A servo motor's power socket sits on a hollow block that lifts it off the housing and shelters the leads below. Taking the centre of the block's foot as datum, the housing gives a flat 38.6 mm wide, two M4 threads at x = ±11, a 9 mm lead hole at y = 6 and an earth screw at y = -4.5 that must be reached from above. The socket has a 39 mm square flange with M3 screws 31 mm apart, its solder cups hang 9.2 mm below its seat, and four 2 mm leads need enough slack to lift it out. Both joints have gaskets against coolant; loads are cable tugs, and 10,000 blocks are needed yearly.

An open box with thin walls, used by the thousand, is a die casting in A380. Only the foot and the seat are milled flat, for the gaskets.

The block is 41 mm square at the seat, just larger than the socket's flange, and drafts in to about 40 mm at the foot. It is 26.5 mm high. Between the solder cups and the 4 mm floor this leaves about 13 mm, where the leads lie in their slack.

The room inside is 34 mm square at the top, which leaves 3.5 mm walls. Bosses in its corners take the M3 screws in blind threads 8 mm deep, so nothing leaks past them.

The two M4 screws sit inside on the floor, within the seals and in reach of a key through the open top. Between them a 13 x 28 mm window gives access to the lead hole and the earth screw.

CAD program (build123d, mm):

```python
"""Connector block."""

import math
from build123d import *

DRAFT_OUT = 1.5
POCKET_DRAFT = 4
DEEP_DRAFT = 2.2
STOCK = 0.5  # on the castings' machined faces
COVER_DRAFT = 1
SEAT_W = 41
SEAT_R = 2
BLOCK_H = 26.5
BLOCK_ROOM, BLOCK_BOSS_D, BLOCK_FLOOR, BLOCK_WINDOW, BLOCK_SCREW_X = 34, 8, 4, (13, 28), 11
SOCKET_PITCH = 31
PITCH = {2: 0.4, 3: 0.5, 4: 0.7, 5: 0.8, 6: 1}
TAP_DRILL = {2: 1.6, 3: 2.5, 4: 3.3, 5: 4.2, 6: 5}
CLEAR = {2: 2.2, 3: 3.4, 4: 4.5, 5: 5.5}
M3_DEPTH = 8


def turn(point, angle):
    """A point turned about the origin."""
    c, s = math.cos(math.radians(angle)), math.sin(math.radians(angle))
    return (point[0] * c - point[1] * s, point[0] * s + point[1] * c)


def circle_of(d, count, start=0):
    return [turn((d / 2, 0), start + k * 360 / count) for k in range(count)]


SOCKET_SCREWS = circle_of(SOCKET_PITCH * math.sqrt(2), 4, 45)
BLOCK_SCREWS = circle_of(2 * BLOCK_SCREW_X, 2)


def lean(height, angle):
    """How far a drafted wall moves over its height."""
    return height * math.tan(math.radians(angle))


def outline(points, plane=Plane.XY):
    """A closed sketch through points; a third number rounds that corner."""
    with BuildSketch() as sketch:
        with BuildLine():
            Polyline(*[p[:2] for p in points], close=True)
        make_face()
        for u, v, radius in [p for p in points if len(p) > 2]:
            fillet(sketch.vertices().sort_by_distance((u, v, 0))[0], radius)
    return plane * sketch.sketch


def section(points):
    """Half section (radius, z) of a turned piece."""
    return outline(points, Plane.XZ)


def drafted(sketch, z, height, angle=DRAFT_OUT, radius=0):
    """A sketch raised from z by height (down, if negative), narrowing by the draft angle; radius rounds the far end's edges."""
    root = Plane(origin=(0, 0, z), z_dir=(0, 0, height))
    with BuildPart() as part:
        for face in sketch.faces():
            with BuildPart() as one:
                extrude(Pos(0, 0, z) * face, abs(height), dir=root.z_dir)
                draft([f for f in one.faces() if abs(f.normal_at().Z) < 0.5], root, angle)
                if radius:
                    fillet(one.edges().group_by(Axis.Z)[-1 if height > 0 else 0], radius)
    return part.part


def tapped(size, depth):
    """A blind tapped hole from z = 0 down, with its tap drill's run-out and point."""
    r, floor = TAP_DRILL[size] / 2, depth + 2 * PITCH[size]
    with BuildPart() as hole:
        revolve(section([(0, 0), (size / 2, 0), (size / 2, -depth), (r, -depth), (r, -floor), (0, -floor - lean(r, 20))]), Axis.Z)
    return hole.part


def block_casting():
    top = BLOCK_H + STOCK
    with BuildPart() as casting:
        with BuildSketch(mode=Mode.PRIVATE) as square:
            RectangleRounded(SEAT_W, SEAT_W, SEAT_R + 1)
        add(drafted(square.sketch, top, -top - STOCK, COVER_DRAFT))
        # hollow, with a floor for two screws and a window for the leads
        with BuildSketch(mode=Mode.PRIVATE) as room:
            Rectangle(BLOCK_ROOM, BLOCK_ROOM)
            with Locations(*SOCKET_SCREWS):
                Circle(BLOCK_BOSS_D / 2, mode=Mode.SUBTRACT)
            fillet(room.vertices(), 2.5)
        add(drafted(room.sketch, top, BLOCK_FLOOR - top, DEEP_DRAFT, 0.8), mode=Mode.SUBTRACT)
        with BuildSketch(mode=Mode.PRIVATE) as window:
            RectangleRounded(*BLOCK_WINDOW, 3)
        add(drafted(window.sketch, BLOCK_FLOOR, -BLOCK_FLOOR - STOCK, POCKET_DRAFT + 1), mode=Mode.SUBTRACT)
    return casting.part


with BuildPart() as block:
    add(block_casting())
    split(bisect_by=Plane.XY, keep=Keep.TOP)
    split(bisect_by=Plane.XY.offset(BLOCK_H), keep=Keep.BOTTOM)
    with Locations(*BLOCK_SCREWS):
        Hole(CLEAR[4] / 2)
    with Locations(*[(x, y, BLOCK_H) for x, y in SOCKET_SCREWS]):
        add(tapped(3, M3_DEPTH), mode=Mode.SUBTRACT)

result = block.part
```
